A motor-driven panel hinge needs its pin. The pin also fixes the distance between drive gear and motor, because it ends in the motor's bracket. Distances run from the bracket's inner face:

- 0 to 1.2: bracket plate, hole 2.95 mm
- 1.6 to 4.4: bronze bush in the gear's end, bore 3.0
- 14.8 to 15.8: slot in the panel's arm for an E-clip, DIN 6799 size 2.3, 0.6 thick, which keeps the pin in place
- 23.5 to 26.3: second bush, bore 3.0
- 26.5 to 37: blind bore in the fixed frame, 3.1 mm

Load and use:
- The gear pushes sideways with up to 83 N, taken mostly at the first bush.
- The panel turns 135° on the pin, dry, in vacuum.
- The pin goes in from the bracket's side and must come out the same way, with no access behind it.
- On that side 31.5 mm are free along the pin's line, from the bracket's inner face to a lug of the fixed frame. The lug's own short pin reaches into this room, and is taken out first.
- Make one a year.

All the bores are round and in line, so this is a plain turned pin. Stainless steel 303 turns well and runs dry in bronze.

The diameter is 2.9 mm: 0.05 under the bracket's hole, which keeps the gears' centres, and 0.1 under the bushes. At 30.5 mm long it enters the blind bore by 4 mm, and can still be drawn clear of the bracket with 1 mm to spare before the lug.

The first bush lies only about 2.4 mm from the bracket plate, middle to middle, so the plate takes most of the 83 N. Bending stays under 100 MPa, both at that bush and at the clip's groove, where the pin is down to 2.3 mm. The steel yields well above that. The groove is 0.8 wide for the 0.6 clip.

To get the pin out of a blind bore, its end in the bracket is tapped M1.6, 3.5 deep: a screw serves as the handle, and is taken off again once fingers can grip the pin, before it meets the lug. The other end has a 0.3 chamfer to find its way through the bushes.

The model, in build123d:

```python
"""Gear pin."""

from build123d import *

EDGE = 0.3  # lead-in chamfer
PIN_D = 2.9
PULL_THREAD, PULL_DRILL, PULL_DEPTH, PULL_HOLE = 1.6, 1.25, 3.5, 5
E_CLIP_D = 2.3
E_GROOVE = 0.8
LEFT_CLIP = -25.8
MOTOR_X = -10.5
GEAR_PIN = -41
ABOVE = (Align.CENTER, Align.CENTER, Align.MIN)
GEAR_PIN_L, GEAR_PIN_GROOVE = MOTOR_X - GEAR_PIN, MOTOR_X - LEFT_CLIP


def pin(length, *grooves, tapped=False):
    """Origin at its end in the bracket, flush with the plate's inner face; z runs toward the blind bore. It lies dry in its bores, and an E-clip keeps it there."""
    with BuildPart() as part:
        Cylinder(PIN_D / 2, length, align=ABOVE)
        chamfer(part.edges().group_by(Axis.Z)[-1], EDGE)
        with BuildSketch(*[Plane.XY.offset(groove) for groove in grooves]):
            Circle(PIN_D)
            Circle(E_CLIP_D / 2, mode=Mode.SUBTRACT)
        extrude(amount=E_GROOVE / 2, both=True, mode=Mode.SUBTRACT)
        if tapped:  # an M1.6 screw draws it out to free the panel
            Cylinder(PULL_THREAD / 2, PULL_DEPTH, align=ABOVE, mode=Mode.SUBTRACT)
            Cylinder(PULL_DRILL / 2, PULL_HOLE, align=ABOVE, mode=Mode.SUBTRACT)
    return part.part


result = pin(GEAR_PIN_L, GEAR_PIN_GROOVE, tapped=True)
```
